- Job: carry the glass in a drinks machine and let drips through. 50 a year.
- Datum: x = 0 middle, y = 0 front of the pillars, z = 0 rim of the tray it lies on; mm.
- Tray outline: front edge at y = -133, 162 wide; cut corners to x = ±120 at y = -91; then straight to the pillars. Its rim is 3 wide.
- Between the pillars is a bay 155 wide; fittings in it begin at y = 36.2. Support there lies outside x = ±71.5.
- Two posts in the pan below, at (±26, -45), end at z = 0 with conical spigots, 6 across and 2.4 high.
- Load: a 2 kg glass, foot 56 or more, mouth 70 or more.
- 18 jets fall in a field 34 x 13.6 centred at (0, -30). A glass pushed back must still catch them all.
- Lifted out by hand, rinsed in warm water.

A guest tends to push the glass back, so a low vee, 5 high, stands behind it with its point at y = 17. A 56 mm foot stops with its centre at y = -15.3, and the furthest jet is then 27 mm from that centre, inside a 35 mm mouth radius.

The plate is 4 mm PETG, printed solid and face up because of the vee. Broken rings round (0, -45) show where to put the glass, and side slots 15.5 wide drain the rest. The posts carry the middle: with 20 N halfway between them, the 5.5 mm spoke beside the centre sees 10 N x 16 mm, or 11 MPa, a quarter of PETG's strength.

A tongue 154.4 wide runs into the bay and rests at its sides; even all 20 N on that 143 mm span gives only 7 MPa, and about 3 mm of sag. A notch of 21 mm radius in each side edge lets a finger under the plate. Conical seats below fit the spigots with 0.3 mm play.

CAD program (FreeCAD, mm):

```python
"""Grate."""

import math
import FreeCAD as App
import Part
from FreeCAD import Vector

WIDTH = 240
HALF = WIDTH / 2
PLAY = 0.3  # between prints that slide into each other
TRAY_FRONT, TRAY_SIDE, TRAY_NOSE = -133, -91, 81  # front edge, where the cut corners begin, half the front edge
BAY_HALF = 77.5
SPIGOT_D, SPIGOT_H = 6, 2.4  # on the pan's posts, they locate the grate
GRATE_T, GRATE_BACK = 4, 35.5
RING_Y = -45
RINGS = [(10, 21), (31, 41.5), (53.5, 66)]  # inner and outer radius
ROW_PITCH, SLOT_W = 23, 15.5
SLOT_ROWS = [RING_Y + (1.5 - k) * ROW_PITCH for k in range(5)]
SLOT_X, SLOT_L = 75, 44
SHORT_SLOT_X, SHORT_SLOT_L, SHORT_SLOT_R = 35.5, 24.5, 6.5
SPOKE_W, SIDE_BAR_X = 5.5, 20.5
NOTCH_R = 21
POSTS = [(s * (RINGS[0][1] + RINGS[1][0]) / 2, RING_Y) for s in (-1, 1)]  # under the grate
STOP_Y, STOP_HALF, STOP_T, STOP_H, STOP_ANGLE = 17, 24, 4, 5, 30


def prism(points, z, height):
    """A straight-sided outline at height z, extruded upwards."""
    corners = [Vector(x, y, z) for x, y in points]
    return Part.Face(Part.makePolygon(corners + corners[:1])).extrude(Vector(0, 0, height))


def symmetric(half):
    """An outline from its right half, listed front to rear."""
    return half + [(-x, y) for x, y in reversed(half)]


def bar(length, width, x, y):
    """A block as thick as the grate, centred on x, y."""
    return Part.makeBox(length, width, GRATE_T, Vector(x - length / 2, y - width / 2, 0))


def disc(radius, x=0):
    """A disc as thick as the grate, level with the rings' centre."""
    return Part.makeCylinder(radius, GRATE_T, Vector(x, RING_Y, 0))


def short_slot(x, y):
    """A short slot with rounded corners, centred on x, y."""
    block = bar(SHORT_SLOT_L, SLOT_W, x, y)
    upright = [e for e in block.Edges if e.BoundBox.ZLength > GRATE_T / 2]
    return block.makeFillet(SHORT_SLOT_R, upright)


def long_slot(x, y):
    """A slot with round ends, centred on x, y."""
    r = SLOT_W / 2
    straight = SLOT_L / 2 - r
    a, b = Vector(x - straight, y - r, 0), Vector(x + straight, y - r, 0)
    c, d = Vector(x + straight, y + r, 0), Vector(x - straight, y + r, 0)
    outline = Part.Wire([
        Part.LineSegment(a, b).toShape(),
        Part.Arc(b, Vector(x + SLOT_L / 2, y, 0), c).toShape(),
        Part.LineSegment(c, d).toShape(),
        Part.Arc(d, Vector(x - SLOT_L / 2, y, 0), a).toShape(),
    ])
    return Part.Face(outline).extrude(Vector(0, 0, GRATE_T))


tongue = BAY_HALF - PLAY
grate = prism(symmetric([(TRAY_NOSE, TRAY_FRONT), (HALF, TRAY_SIDE), (HALF, -PLAY), (tongue, -PLAY), (tongue, GRATE_BACK)]), 0, GRATE_T)

# outer ring: what it leaves of four short slots and of the front row
outer = [short_slot(s * SHORT_SLOT_X, y) for s in (-1, 1) for y in (SLOT_ROWS[0], SLOT_ROWS[3])]
outer.append(bar(2 * SIDE_BAR_X - SPOKE_W, SLOT_W, 0, SLOT_ROWS[-1]))
outer = [opening.cut(disc(RINGS[2][0])) for opening in outer]

# middle ring, crossed by the bars between the rows
middle = disc(RINGS[1][1]).cut(disc(RINGS[1][0]))
for s in (-1, 1):
    middle = middle.cut(bar(2 * RINGS[1][1], ROW_PITCH - SLOT_W, 0, RING_Y + s * ROW_PITCH))
    middle = middle.cut(bar(SPOKE_W, 2 * RINGS[1][1], s * SIDE_BAR_X, RING_Y))

# inner ring, and the cross that carries them all
inner = disc(RINGS[0][1]).cut(disc(RINGS[0][0]))
cross = [bar(SPOKE_W, 2 * RINGS[2][1], 0, RING_Y), bar(2 * RINGS[2][1], SPOKE_W, 0, RING_Y)]
openings = [opening.cut(cross[0]).cut(cross[1]) for opening in outer + [middle, inner]]

notch = disc(NOTCH_R, HALF)
openings += [notch, notch.mirror(Vector(0, 0, 0), Vector(1, 0, 0))]
openings += [long_slot(s * SLOT_X, y) for s in (-1, 1) for y in SLOT_ROWS]
openings += [short_slot(s * SHORT_SLOT_X, SLOT_ROWS[-1]) for s in (-1, 1)]
for opening in openings:
    grate = grate.cut(opening)

for x, y in POSTS:  # seats for the pan's spigots
    grate = grate.cut(Part.makeCone(SPIGOT_D / 2 + PLAY, SPIGOT_D / 2 - SPIGOT_H / 2 + 0.1, SPIGOT_H + 0.4, Vector(x, y, 0)))

# the stop, behind the glass
tip = STOP_Y - STOP_HALF * math.tan(math.radians(STOP_ANGLE))
stop = prism([(0, STOP_Y), (STOP_HALF, tip), (STOP_HALF, tip + STOP_T), (0, STOP_Y + STOP_T), (-STOP_HALF, tip + STOP_T), (-STOP_HALF, tip)], GRATE_T, STOP_H)

result = grate.fuse(stop).removeSplitter()
Part.show(result)
```
